This piece turns a small toy's leg shaft into leg motion, one at each end of the shaft. Measure z outward along the shaft from the toy's centre plane.

The steel shaft is Ø3 with one flat 1 mm from its axis, and ends at z 23.5. It must not wander endways. A link with a Ø8.5 bore lies between z 16.4 and 18.4 and needs a throw of 1.6 mm. A leg with a Ø4.2 bore starts at z 26.5 and needs 3.5 mm, in the same direction. Between them is the body's bearing, Ø12.15 from z 19.55 to 22.9, with a Ø13.5 counterbore on its inner side. The crank goes in from inside. Parts on the shaft end at z 16.3.

It runs greased at 90 rpm. A slipping clutch limits the torque to 50 mN·m, which the leg or the link may take alone. We need 400,000 a year.

Eccentric, bearing drum and leg pin are one acetal moulding, so their directions cannot shift against each other, and acetal runs well in a greased plastic bore.

The Ø4 pin sits 3.5 mm off the axis, so its edge reaches 5.5 mm and still passes through the bearing with the Ø12 drum. At 50 mN·m it carries 50 / 3.5 = 14 N. About 3 mm from its root that bends it at 14 x 3 / 6.3 = 7 MPa, low for acetal. The eccentric takes 50 / 1.6 = 31 N.

A Ø13.2 flange stops the crank from leaving the body outward. The shaft's socket is blind at z 23.7, so two cranks shut the shaft in. It is 0.04 mm tight and has a matching flat, which carries the torque and allows one position only.

A ring cored from outside thins the drum. The gate sits on a flat cut 0.5 mm into the flange, where its stub cannot rub.

CAD program (CadQuery, mm):

```python
"""Crank. The eccentric for the link, the flange that keeps it in the shell, the drum that runs there, and the pin for the hind leg."""

import math
import cadquery as cq

GATE_FLAT = 0.5  # sinks a gate's vestige below a round face that runs past another piece
STEEL_GRIP = 0.04
CRANK_THROW = 3.5
ECCENTRIC_THROW = 1.6
DRUM_D = 12
CRANK_PIN_D = 4
ECCENTRIC_D = 8.4
CRANK_FLANGE_D = 13.2
CRANK_FLANGE_Z = 19.4
LINK_Z = (16.4, 18.4)
LEG_Z = 26.5  # inner face of all four legs
SHAFT_D = 3
SHAFT_FLAT = 1
SHAFT_LENGTH = 47


def lean(depth, draft):
    return abs(depth) * math.tan(math.radians(draft))


def turned(profile, at=(0, 0)):
    """A solid of revolution about Z through corners (r, z)."""
    return cq.Workplane("XZ").polyline(profile).close().revolve(360, (0, 0), (0, 1)).translate((*at, 0))


def peg(at, d, z0, z1, draft=0.0, tip=0.0):
    """A round peg of diameter d at z0 that narrows toward z1 by the draft; tip is its lead-in."""
    r, way = d / 2 - lean(z1 - z0, draft), math.copysign(1, z1 - z0)
    end = [(r, z1 - way * tip), (r - tip, z1)] if tip else [(r, z1)]
    return turned([(0, z0), (d / 2, z0), *end, (0, z1)], at)


def shaft_socket(mouth, end):
    """A press fit for the cross shaft, its flat toward Y, with a lead-in at its mouth."""
    r, flat, lead = (SHAFT_D - STEEL_GRIP) / 2, SHAFT_FLAT - STEEL_GRIP / 2, mouth + math.copysign(0.5, end - mouth)
    bore = turned([(0, mouth), (r + 0.35, mouth), (r, lead), (r, end), (0, end)])
    return bore.intersect(
        cq.Workplane("YZ")
        .polyline([(-3, mouth), (flat + 0.35, mouth), (flat, lead), (flat, end), (-3, end)])
        .close()
        .extrude(3, both=True)
    )


ECCENTRIC_END = LINK_Z[0] - 0.1


def crank_socket():
    """Blind, so that the two cranks shut the cross shaft in."""
    return shaft_socket(ECCENTRIC_END, SHAFT_LENGTH / 2 + 0.2)


face, end = LINK_Z[1] + 0.15, LEG_Z - 0.3
groove = turned([(2.9, face + 1.6), (4.6, face + 1.6), (4.7, end), (2.8, end)]).cut(
    peg((CRANK_THROW, 0), CRANK_PIN_D + 0.3, face, end, draft=0.6)
)
crank = (
    peg((0, 0), DRUM_D, face, end, draft=0.6, tip=0.4)
    .union(peg((0, 0), CRANK_FLANGE_D, face, CRANK_FLANGE_Z))
    .cut(groove)
    .union(peg((ECCENTRIC_THROW, 0), ECCENTRIC_D, face, ECCENTRIC_END, tip=0.3))
    .union(peg((CRANK_THROW, 0), CRANK_PIN_D, end, end + 6, draft=0.5, tip=0.4))
    .cut(crank_socket())
)
# Flat on the flange, for the gate
crank = crank.cut(
    cq.Workplane("XY", origin=(-CRANK_FLANGE_D, -4, face))
    .box(GATE_FLAT + CRANK_FLANGE_D / 2, 8, CRANK_FLANGE_Z - face, centered=False)
)

result = crank
```
